- Inside the hollow end of a robot's upper arm, this piece holds the cable conduit's socket. Datum: the elbow's axis.
- The socket has an M24 x 1.5 stem, 9 mm long under its shoulder. It clamps a 4 mm lid plate, so 5 mm of stem remains beneath.
- The lid plate must lie flat on this piece.
- Support: two cast bosses in the arm with M3 threads, 20 mm each side of the axis, 4 mm below the lid plate.
- The arm's walls leave a round space of 26 mm radius.
- Seven leads pass through the stem.
- Load: tightening the socket, and tugs on the conduit by hand.
- Dry; 600 a year.

The bosses leave exactly 4 mm under the lid plate, so this is a flat 4 mm plate with the thread in it. That gives 4 / 1.5 = 2.7 turns on the stem. So few turns are safer in steel than in aluminium, hence S235.

The outline is laser cut: a 32 mm disc round the thread, which leaves 4 mm of metal beside it, drawn out into two ears to the bosses. At 49 mm long it drops into the 52 mm space. The thread is cut from a laser-cut pilot, and the screw holes are drilled afterwards.

The M3 screws are countersunk, because the lid plate lies on top of them. The plate is zinc plated.

The part in build123d (millimetres):

```python
"""Socket bridge. The elbow's socket screws into it and clamps the lid's end."""

import math
from build123d import *

CLEAR = {2.5: 2.9, 3: 3.4, 4: 4.5, 5: 5.5, 8: 9}  # ISO 273 medium
SUNK = 2.24  # ISO 10642 head, times the thread


def polar(r, angle, about=(0, 0)):
    return about[0] + r * math.cos(math.radians(angle)), about[1] + r * math.sin(math.radians(angle))


def pair(x, y):
    return [(x, y), (x, -y)]


BRIDGE_T, BRIDGE_SCREWS, BRIDGE_W = 4, pair(0, 20), 32
SOCKET_STEM = (24, 9)
UP = (Align.CENTER, Align.CENTER, Align.MIN)
CENTRE = [(0, 0)]


def disc(d, z0, z1, at=CENTRE, mode=Mode.ADD):
    with Locations(*[(x, y, min(z0, z1)) for x, y in at]):
        Cylinder(d / 2, abs(z1 - z0), align=UP, mode=mode)


def bore(d, z0, z1, at=CENTRE):
    disc(d, z0, z1, at, Mode.SUBTRACT)


def cone(d0, z0, d1, z1, at=CENTRE, mode=Mode.ADD):
    (z0, d0), (z1, d1) = sorted(((z0, d0), (z1, d1)))
    with Locations(*[(x, y, z0) for x, y in at]):
        Cone(d0 / 2, d1 / 2, z1 - z0, align=UP, mode=mode)


def countersink(d, mouth, way, at=CENTRE, small=1):
    cone(d, mouth, small, mouth + way * (d - small) / 2, at, Mode.SUBTRACT)


def sunk(m, mouth, end, at=CENTRE):
    bore(CLEAR[m], mouth, end, at)
    countersink(SUNK * m, mouth, math.copysign(1, end - mouth), at)


def outline(*circles, z=0):
    """The outline that is stretched round circles (x, y, r), listed anticlockwise."""
    after = circles[1:] + circles[:1]
    ways = [math.degrees(math.atan2(b[1] - a[1], b[0] - a[0]) - math.acos((a[2] - b[2]) / math.dist(a[:2], b[:2]))) for a, b in zip(circles, after)]
    with BuildSketch(Plane.XY.offset(z)) as plan:
        with BuildLine():
            for k, (a, b) in enumerate(zip(circles, after)):
                CenterArc(a[:2], a[2], ways[k - 1], (ways[k] - ways[k - 1]) % 360)
                Line(polar(a[2], ways[k], a), polar(b[2], ways[k], b))
        make_face()
    return plan.sketch


with BuildPart() as bridge:
    extrude(outline((0, -18, 6.5), (0, 0, BRIDGE_W / 2), (0, 18, 6.5), (0, 0, BRIDGE_W / 2)), amount=BRIDGE_T)
    bore(SOCKET_STEM[0], 0, BRIDGE_T)
    sunk(3, BRIDGE_T, 0, BRIDGE_SCREWS)

result = bridge.part
```
